Two heavy units of a welding gun slide in between a pair of side plates and are then bolted through them. So that they go in freely, a nominal gap of 1 mm is left on each side. In practice it varies from 0.8 to 1.2. Fill it, so that tightening does not bend the plates.

- At each gap two M16 screws pass through, 105 apart. Put the datum midway between them.
- The smallest pads are round, 44 across, one at each screw. Locating pins 12 across stand 84.5 each way from the datum, in line with the screws.
- Each screw clamps with about 80 kN.
- Cooling water and condensation may reach the joint, and nobody will repaint it.

Four gaps per gun: 1,200 a year, in whichever thicknesses the fitter needs.

The gap is measured at assembly, so the filler should be a flat strip that comes in several sheet thicknesses from 0.8 to 1.2 mm. The nominal one is 1 mm. Laser cutting makes them all from one outline, without a die for each.

Stainless 304 is used bare. Paint would creep under the clamping load and upset the thickness, and plain steel would rust in the wet joint.

The strip is 149 x 40 mm with 8 mm corners, and has two 17.5 mm holes, 105 apart. It reaches 22 mm past each screw, so the load spreads round the hole on all sides. On a round pad about 1,230 mm² of it carry a screw's 80 kN. That is 65 MPa, which aluminium neighbours can bear.

The model, in build123d:

```python
"""Cheek shim. The datum midway between the screws lies at x = 562.5, y = 0; the strip lies flat from z = 0 up."""

import math
from collections import namedtuple
from build123d import *

X = Vector(1, 0, 0)
Z = Vector(0, 0, 1)
ORIGIN = Vector(0, 0, 0)
PITCH = {3: 0.5, 4: 0.7, 5: 0.8, 6: 1, 8: 1.25, 10: 1.5, 12: 1.75, 14: 1.5, 16: 2, 24: 3}       # M14 is a fine thread
CLEAR = {3: 3.4, 4: 4.5, 5: 5.5, 6: 6.6, 8: 9, 10: 11, 12: 13.5, 16: 17.5, 24: 26}
DRILL_POINT = 118
LEAD_IN = 0.8                   # chamfer of milled seats


def facing(point, way, turn=0):
    """The plane through a point that looks along a way, turned about it."""
    way = Vector(way).normalized()
    across = Z if abs(way.X) > 0.9 else X
    across = (across - way * across.dot(way)).normalized()
    return Plane(Vector(point), across.rotate(Axis(ORIGIN, way), turn), way)


def at(point, way=Z, turn=0):
    return facing(point, way, turn).location


def grid(xs, ys, zs):
    return [Vector(x, y, z) for x in xs for y in ys for z in zs]


def both(size, middle=0):
    return middle - size, middle + size


def oblong(u0, u1, v0, v1, radius=0):
    return [(u, v, radius) if radius else (u, v) for u, v in ((u0, v0), (u1, v0), (u1, v1), (u0, v1))]


Cut = namedtuple("Cut", "kind spots out d depth inner through")


def feature(kind):
    def cut(spots, out, d, depth=0, inner=0, through=False):
        return Cut(kind, [Vector(spot) for spot in spots], Vector(out), d, depth, inner, through or kind == "hole")
    return cut


hole = feature("hole")          # drilled or cut through
SHIM_T, SHIM_W, SHIM_END = 1, 40, 22        # body and transformer slide between the cheeks with room; a shim at each side, picked from 0.8 to 1.2, fills it
BOLT_X = (510, 615)
SHIM_CUTS = dict(bolts=hole(grid(BOLT_X, [0], [SHIM_T]), Z, CLEAR[16], SHIM_T))


def outline(corners, plane=Plane.XY):
    """A sketch through corners (u, v) or (u, v, radius)."""
    points = [corner[:2] for corner in corners]
    area = sum(a[0] * b[1] - b[0] * a[1] for a, b in zip(points, points[1:] + points[:1]))
    with BuildSketch(plane) as sketch:
        Polygon(*(points if area > 0 else points[::-1]), align=None)
        for u, v, radius in (corner for corner in corners if len(corner) == 3):
            fillet(sketch.vertices().sort_by_distance((u, v, 0))[0], radius)
    return sketch.sketch


def slab(corners, plane, thickness, mode=Mode.ADD, taper=0):
    extrude(outline(corners, plane), thickness, dir=plane.z_dir, taper=taper, mode=mode)


def turned(section, centre=ORIGIN, way=Z, mode=Mode.ADD, angles=(0, 360)):
    """Revolves a section of (radius, length) corners about an axis."""
    end = facing(centre, way, angles[0])
    revolve(outline(section, Plane(end.origin, end.x_dir, -end.y_dir)), Axis(end.origin, end.z_dir), angles[1] - angles[0], mode=mode)


def pilot_depth(cut):
    """How deep the drill goes."""
    return cut.depth + {"tap": 3 * PITCH.get(cut.d, 0), "ream": cut.through}.get(cut.kind, 0)


def pilot_size(cut):
    return round(cut.d - {"tap": PITCH.get(cut.d, 0), "ream": 0.2}.get(cut.kind, 0), 2)


def cutter(cut):
    """What one hole or seat takes away, under z = 0."""
    r, core = cut.d / 2, cut.inner / 2
    section = [(core, 0), *([(r + LEAD_IN, 0), (r, -LEAD_IN)] if cut.kind == "seat" else [(r, 0)]), (r, -cut.depth)]
    if cut.through or cut.kind in ("seat", "recess"):
        section.append((core, -cut.depth))
    else:
        small, deep = pilot_size(cut) / 2, pilot_depth(cut)
        section += [(small, -cut.depth)] * (small < r) + [(small, -deep)] * (deep > cut.depth) + [(0, -deep - small / math.tan(math.radians(DRILL_POINT / 2)))]
    with BuildPart() as tool:
        turned(section)
    return tool.part


def machine(cuts):
    """Seats and recesses first, then all holes."""
    for kinds in (("seat", "recess"), ("hole", "blind", "ream", "tap")):
        tools = [at(spot, cut.out) * tool for cut in cuts.values() if cut.kind in kinds for tool in [cutter(cut)] for spot in cut.spots]
        if tools:
            add(tools, mode=Mode.SUBTRACT)


corners = oblong(BOLT_X[0] - SHIM_END, BOLT_X[1] + SHIM_END, *both(SHIM_W / 2), 8)
thickness = SHIM_T
cuts = SHIM_CUTS
plane = Plane.XY
window = None

with BuildPart() as piece:
    slab(corners, plane, thickness)
    if window:
        slab(window, plane, thickness, Mode.SUBTRACT)
    machine(cuts or {})

result = piece.part
```
